Inside a servo motor, this ring holds the tachometer's stator and a sensor board in a fixed relation, and is turned as a whole to time them. It stands in an 86 mm register whose floor is the datum. Three clamps with 6.6 mm sleeves stand at 46.6 mm radius; their lips press down at 4.5 mm and reach in to 40.6 mm radius. The stator pack is 67.8 mm in diameter, lies from 10.5 to 22.5 mm, and has a nose 2.9 mm wide that reaches 35 mm from the axis. Its winding reaches 7 mm beyond both ends, within 32 mm radius. The board lies at 35.5 mm on three M3 screws at 37 mm radius, 10°, 130° and 250° from the nose. The air gap inside the pack is 1 mm. 2,000 a year.

The pack must run true in a 1 mm gap, so register and bore need turned accuracy. Tube of 6061-T6 is close to the final shape, and aluminium stays out of the magnetic circuit.

The foot is 85.94 mm in diameter and 4.5 mm high: it turns in the register, and the clamps' lips land on its top. Above it the ring is 80 mm across, which leaves 0.6 mm beside the lips.

The 68 mm bore goes in from the rear and ends on a step at 10.5 mm. The pack rests there with 0.1 mm all round for glue. Below the step, the 65 mm bore clears the winding by 0.5 mm.

A 3 mm keyway, broached along the whole length and 35.3 mm deep from the axis, takes the nose. The wall of 6 mm just holds the board's M3 threads, 7.5 mm deep, at their given angles from the keyway. Timing then needs one movement for stator and sensors together.

The model, in FreeCAD:

```python
"""Tachometer carrier."""

import math
import FreeCAD as App
import Part
from FreeCAD import Vector

DRAFT = 1.5  # degrees; only the default angle of lean(), this turned ring has no draft
LEAD_IN = 0.5
SPIGOT_PLAY = 0.06  # on the diameter, taken off the spigot
PITCH = {2.5: 0.45, 3: 0.5, 4: 0.7, 5: 0.8, 6: 1, 8: 1.25}
TAP_DRILL = {2.5: 2.05, 3: 2.5, 4: 3.3, 5: 4.2, 6: 5, 8: 6.8}
DRILL_ON = 2  # pitches of drilled hole under a blind thread
POINT = 140  # drill point
FLANGE_THICK = 18
HOUSING_LONG = 164
SHIELD_AT = FLANGE_THICK + HOUSING_LONG
REGISTER = 86
REGISTER_FLOOR = 6.5
TACHO_AT = 199
TACHO_OUTER = 68
TACHO_KEY = 3
TACHO_KEY_HIGH = 1
CARRIER_OUTER = 80
CARRIER_FLANGE = 4.5
CARRIER_LONG = 35.5
CARRIER_STOP = 65
BOARD_SCREW_RADIUS = 37
BOARD_SCREW_ANGLES = (10, 130, 250)
BOARD_THREAD_DEEP = 7.5


def polar(radius, angle):
    return radius * math.cos(math.radians(angle)), radius * math.sin(math.radians(angle))


def circle_of(radius, angles):
    return [polar(radius, angle) for angle in angles]


def lean(depth, angle=DRAFT):
    return depth * math.tan(math.radians(angle))


BOARD_SCREW_PLACES = circle_of(BOARD_SCREW_RADIUS, BOARD_SCREW_ANGLES)


def outline(points):
    """A polygon in the XZ plane."""
    corners = [Vector(x, 0, z) for x, z in points]
    return Part.Face(Part.makePolygon(corners + corners[:1]))


def tapped(size, deep):
    """A blind tapped hole that goes down from z = 0, with the drilled hole under it."""
    core, floor = TAP_DRILL[size] / 2, deep + DRILL_ON * PITCH[size]
    profile = outline([(0, 1), (size / 2, 1), (size / 2, -deep), (core, -deep), (core, -floor), (0, -floor - lean(core, 90 - POINT / 2))])
    return profile.revolve(Vector(0, 0, 0), Vector(0, 0, 1), 360)


CARRIER_AT = SHIELD_AT + REGISTER_FLOOR
CARRIER_OUTSIDE = [(CARRIER_OUTER / 2 - LEAD_IN, CARRIER_LONG), (CARRIER_OUTER / 2, CARRIER_LONG - LEAD_IN), (CARRIER_OUTER / 2, CARRIER_FLANGE),
                   ((REGISTER - SPIGOT_PLAY) / 2, CARRIER_FLANGE), ((REGISTER - SPIGOT_PLAY) / 2, LEAD_IN), ((REGISTER - SPIGOT_PLAY) / 2 - LEAD_IN, 0)]
CARRIER_BORE = [(TACHO_OUTER / 2 + 0.3, CARRIER_LONG), (TACHO_OUTER / 2, CARRIER_LONG - 0.8), (TACHO_OUTER / 2, TACHO_AT - CARRIER_AT), (CARRIER_STOP / 2, TACHO_AT - CARRIER_AT), (CARRIER_STOP / 2, 0)]
TACHO_NOSE = (TACHO_OUTER / 2 + TACHO_KEY_HIGH, TACHO_KEY - 0.1)  # out to, wide
CARRIER_KEYWAY = TACHO_NOSE[0] + 0.3

carrier = outline(CARRIER_OUTSIDE + CARRIER_BORE[::-1]).revolve(Vector(0, 0, 0), Vector(0, 0, 1), 360)
carrier = carrier.cut(Part.makeBox(CARRIER_KEYWAY, TACHO_KEY, CARRIER_LONG, Vector(0, -TACHO_KEY / 2, 0)))
for x, y in BOARD_SCREW_PLACES:
    carrier = carrier.cut(tapped(3, BOARD_THREAD_DEEP).translated(Vector(x, y, CARRIER_LONG)))

result = carrier
Part.show(result)
```
